- Holds the lower end of a depth setting screw to a side plate and lets the screw lean as the gearbox swings.
- Datum: the plate's inner face, measured inboard.
- Post: fixed to the plate, 17.95 mm in diameter from 4 to 22 mm, on a 32 mm foot that ends at 4 mm. The part swivels on it through about 45 degrees.
- Screw: its axis crosses the post's axis at a right angle, 34 mm from the plate. Its journal is 9.95 mm in diameter and turns in the part.
- Thrust washers on the screw, 20 and 16 mm in diameter, leave 18.1 mm between them for the part.
- Load along the screw: 1.7 kN in the plunge, 3.5 kN in a stall, both ways.
- Moved by hand, greased, outdoors. 200 a year.

Two slow swivels at right angles fit into one short bar, so I turn it from 24 mm C45.

One end has a blind 18 mm bore, 18.4 mm deep, that slips over the post with 0.05 mm of play. It stops 0.1 mm short of the foot and 0.5 mm beyond the post's end, so nothing binds endways. The wall round it is 3 mm.

The other end has a 10 mm cross hole for the screw's journal, 34 mm from the plate. Two flats, 18 mm apart and 20.5 mm long, give the washers a square seat and leave the screw 0.1 mm of end play. The bar runs 10 mm past the screw's axis.

In a stall the 3.5 kN acts 12 mm beyond the post's end. That is 42 N m, or about 45 MPa in the bored section at the post's end. Plain C45 is ample.

The part in build123d (millimetres):

```python
"""Screw anchor. z runs along the post towards the plate, whose inner face is at z = 99; the screw lies along x."""

from build123d import *

EDGE = 0.5
DEPTH_Y = 65
DEPTH_JOURNAL = 10
ANCHOR_D, ANCHOR_FLATS, POST_D, POST_IN, POST_FOOT = 24, 18, 18, 77, (32, 95)  # the anchor turns on a post that is screwed hard to the plate


def stepped(start, outside, inside=(), edge=EDGE, blends=()):
    """Half section of a turned piece. Each step is (diameter, end) or, for a cone, (diameter, end, diameter there).
    Each blend (diameter, station, radius) rounds a corner; the other outer corners are chamfered."""
    def trace(steps):
        points, z = [], start
        for d, end, *cone in steps:
            points += [Vector(d / 2, z), Vector((cone or [d])[0] / 2, end)]
            z = end
        return points

    ring = trace(outside) + trace(inside or [(0, outside[-1][1])])[::-1]
    ring = [p for k, p in enumerate(ring) if (p - ring[k - 1]).length > 1e-6]
    corners, radii = [], [(Vector(d / 2, z), r) for d, z, r in blends]
    for k, p in enumerate(ring):
        before, after = p - ring[k - 1], ring[(k + 1) % len(ring)] - p
        square = before.normalized().cross(after.normalized()).Z > 0.999 and all(p != corner for corner, _ in radii)
        if edge and square and p.X > 0 and min(before.length, after.length) > 1.9 * edge:
            corners += [p - before.normalized() * edge, p + after.normalized() * edge]
        else:
            corners.append(p)
    corners = [p for k, p in enumerate(corners) if (p - corners[k - 1]).length > 1e-6]
    with BuildSketch(Plane.XZ) as section:
        Polygon(*[(p.X, p.Y) for p in corners], align=None)
        for corner, r in radii:
            fillet(section.vertices().sort_by_distance(corner)[0], r)
    return section.sketch


def cross_hole(d, z, reach=60):
    return Solid.make_cylinder(d / 2, 2 * reach, Plane((-reach, 0, z), z_dir=(1, 0, 0)))


def flats(across, middle, length):
    """Two flats square to x, as solids to subtract."""
    return [Solid.make_box(20, 80, length, Plane((x, -40, middle - length / 2))) for x in (across / 2, -across / 2 - 20)]


ANCHOR_END = POST_FOOT[1] - 0.1
ANCHOR_FLAT_L = 21


def anchor_section():
    return stepped(DEPTH_Y - 10, [(ANCHOR_D, ANCHOR_END)], [(0, POST_IN - 0.5), (POST_D, ANCHOR_END)])


with BuildPart() as anchor:
    revolve(anchor_section(), Axis.Z)
    add(flats(ANCHOR_FLATS, DEPTH_Y, ANCHOR_FLAT_L), mode=Mode.SUBTRACT)
    add(cross_hole(DEPTH_JOURNAL, DEPTH_Y), mode=Mode.SUBTRACT)

result = anchor.part
```
